Between a robot's tool flange and the plate of a heavy tool, this part sets the distance and the position. The flange follows ISO 9409-1-160-11-M12: a 100 mm pilot bore, eleven M12 threads and a 12 mm dowel on a 160 mm circle. Screw heads inside the pilot span 92 mm and end 4 mm below the face. The tool's plate is placed by two 10 mm dowels on the same circle, opposite each other, the first 105 degrees from the flange's dowel, anticlockwise seen from the wrist. On that plate, beside this part, stand beams 60 mm high, and a cable plug under the wrist hangs down to 34 mm above the flange face. Tool and work weigh 200 kg, and the wrist can load the joint with 2,900 N m. We need 40 a year.

Bolted straight to the flange, the tool's 60 mm beams would rise 26 mm past the wrist's plug and strike it as the tool turns. At 56 mm high, the adapter lowers their tops to 4 mm above the flange face and leaves 30 mm for screw heads and cables.

All its main faces are round, so it's turned from aluminium bar, 190 mm across, with a 70 mm hole to save weight. Eleven 13.5 mm holes let the tool's long screws pass right through into the flange; the adapter is only clamped, and its thick ring carries the wrist's moment in compression.

The spigot is a ring, 8 mm high and 99.9 mm outside. Its inside is 94 mm, so it goes round the flange's own screw heads instead of landing on them.

A 12 mm hole on top fits the flange's dowel. Two 10 mm holes below hold the dowels for the tool, each 14 mm deep, so that a tool comes back to the same place.

The part in CadQuery (millimetres):

```python
"""Adapter. Its spigot, dowel hole and bolt circle are after ISO 9409-1-160-11-M12; the spigot is a ring round the flange's own screws."""

import cadquery as cq

CLEARANCE = {3: 3.4, 4: 4.5, 5: 5.5, 6: 6.6, 8: 9, 10: 11, 12: 13.5, 16: 17.5, 24: 25}
DOWEL = 10
TOOL_PILOT = 100
TOOL_BOLTS = (160, 11, 12)  # circle, count, d
TOOL_DOWEL = 12
TOOL_SPIGOT = (94, 8)
ADAPTER = (190, 56)


def slip(d):
    """A pilot for a seat of diameter d; its play outlasts the scatter of a milled seat."""
    return d - (0.04 if d <= 50 else 0.1 if d <= 180 else 0.2)


DOWEL_ANGLE = 105

(outside, high), spigot, (bore, long) = ADAPTER, slip(TOOL_PILOT) / 2, TOOL_SPIGOT
circle, count, thread = TOOL_BOLTS

top = cq.Workplane("XY")
bottom = cq.Workplane("XY", origin=(0, 0, -high))

adapter = (
    cq.Workplane("XZ")
    .polyline([
        (35, -high),
        (outside / 2 - 1, -high),
        (outside / 2, 1 - high),
        (outside / 2, -1),
        (outside / 2 - 1, 0),
        (spigot, 0),
        (spigot, long - 1),
        (spigot - 1, long),
        (bore / 2, long),
        (bore / 2, 1),
        (35, 1),
    ])
    .close()
    .revolve(360, (0, 0, 0), (0, 1, 0))
    .copyWorkplane(top)
    .polarArray(circle / 2, 30, 30 * (count - 1), count)  # the dowel has the twelfth place
    .hole(CLEARANCE[thread], high)
    .copyWorkplane(top)
    .pushPoints([(circle / 2, 0)])
    .hole(TOOL_DOWEL, 14)
    .copyWorkplane(bottom)
    .polarArray(circle / 2, DOWEL_ANGLE, 360, 2)
    .circle(DOWEL / 2)
    .cutBlind(14)
)

result = adapter
```
